- Holds a roller nut in the carrier of a press drive's ram. Pressing pushes the nut away from the ring; the return stroke pulls on it with up to 5 kN.
- Datum: the carrier's rear face. The nut, 80 mm across, has its end face 22 mm inside.
- Carrier: M85 x 2 inside, 18 mm deep, then a 4 mm relief.
- The screw turns inside the ring. At assembly the ring must pass over the screw's 54 mm shoulder.
- At the rear end of travel the ring meets a rubber buffer, 82 outside and 62 inside, at homing speed. Nothing may stand out behind the datum.
- Greased surroundings.
- One per drive, 200 drives a year.

The ring is turned from 42CrMo4 tube and blackened. It is 22 mm long, so it reaches the nut and ends flush with the carrier, where its flat rear face meets the buffer.

The M85 x 2 thread covers the first 17 mm. Beyond it the outside drops to 79 mm, which passes through the carrier's relief and presses on the nut's face. Seventeen millimetres of thread on that diameter is far more than 5 kN needs; the length comes from the distance to the nut.

The bore is 58 mm, 2 mm a side over the screw's shoulder, so the ring can be slid on from the screw's rear end.

Nothing may project behind, so there is no hexagon or collar for tightening. Four 6 mm holes, 10 mm deep on a 70 mm circle, take a pin spanner instead, and the buffer still has plenty of flat face between them.

Each press stroke takes load off the ring and each return puts it back, which could work it loose. The ring has no lock screw: its thread and the carrier's are cleaned of grease and set with medium thread locker.

The model, in build123d:

```python
"""Clamp ring."""

import math
from build123d import *

POINT = 0.3  # height of a 118 degree drill point, in diameters
RELIEF_W = 4
NUT_D = 80
CLAMP_M = 85
CLAMP_L = 22
CLAMP_BORE = 58
CLAMP_PINS, CLAMP_PIN_D, PIN_DEPTH = [(35, a) for a in (45, 135, 225, 315)], 6, 10


def polar(radius, angle):
    return radius * math.cos(math.radians(angle)), radius * math.sin(math.radians(angle))


def spots(pattern):
    return [polar(*p) for p in pattern]


def contour(start, *steps, way=1):
    """Corners (r, z) of a stepped round. A step: diameter, the z it runs to, chamfers at its start and end."""
    points, z = [], start
    for d, to, first, last in ((*step, 0, 0)[:4] for step in steps):
        r = d / 2
        points += [(r - way * first, z), (r, z + first)] if first else [(r, z)]
        points += [(r, to - last), (r - way * last, to)] if last else [(r, to)]
        z = to
    return [p for p, q in zip(points, [None, *points]) if p != q]


def bore(start, *steps):
    return contour(start, *steps, way=-1)


def section(outside, inside=None):
    """Half section of a turned piece, to be revolved about Z."""
    inside = inside or [(0, outside[0][1]), (0, outside[-1][1])]
    return Plane.XZ * Face(Wire.make_polygon([*outside, *reversed(inside)]))


def underside(z):
    """The face at z that looks toward -Z; Y is mirrored on it."""
    return Plane((0, 0, z), x_dir=(1, 0, 0), z_dir=(0, 0, -1))


class Drilled(BasePartObject):
    """A hole down from each place, in steps of (diameter, depth), with a chamfered mouth and the drill's point."""

    def __init__(self, *steps, mouth=0.0, point=True):
        corners = bore(0, (*steps[0], mouth), *steps[1:])
        tip = steps[-1][1] + point * POINT * steps[-1][0]
        outline = [(0, 0, 0), *[(r, 0, -z) for r, z in corners], (0, 0, -tip)]
        super().__init__(Solid.revolve(Face(Wire.make_polygon(outline)), 360, Axis.Z), mode=Mode.SUBTRACT)


CLAMP_OUTSIDE = contour(0, (CLAMP_M, CLAMP_L - RELIEF_W - 1, 1.2, 1.2), (NUT_D - 1, CLAMP_L, 0, 0.5))
CLAMP_INSIDE = bore(0, (CLAMP_BORE, CLAMP_L, 0.5, 0.5))

with BuildPart() as ring:
    revolve(section(CLAMP_OUTSIDE, CLAMP_INSIDE), Axis.Z)
    with Locations(underside(0)), Locations(*spots(CLAMP_PINS)):
        Drilled((CLAMP_PIN_D, PIN_DEPTH))

result = ring.part
```
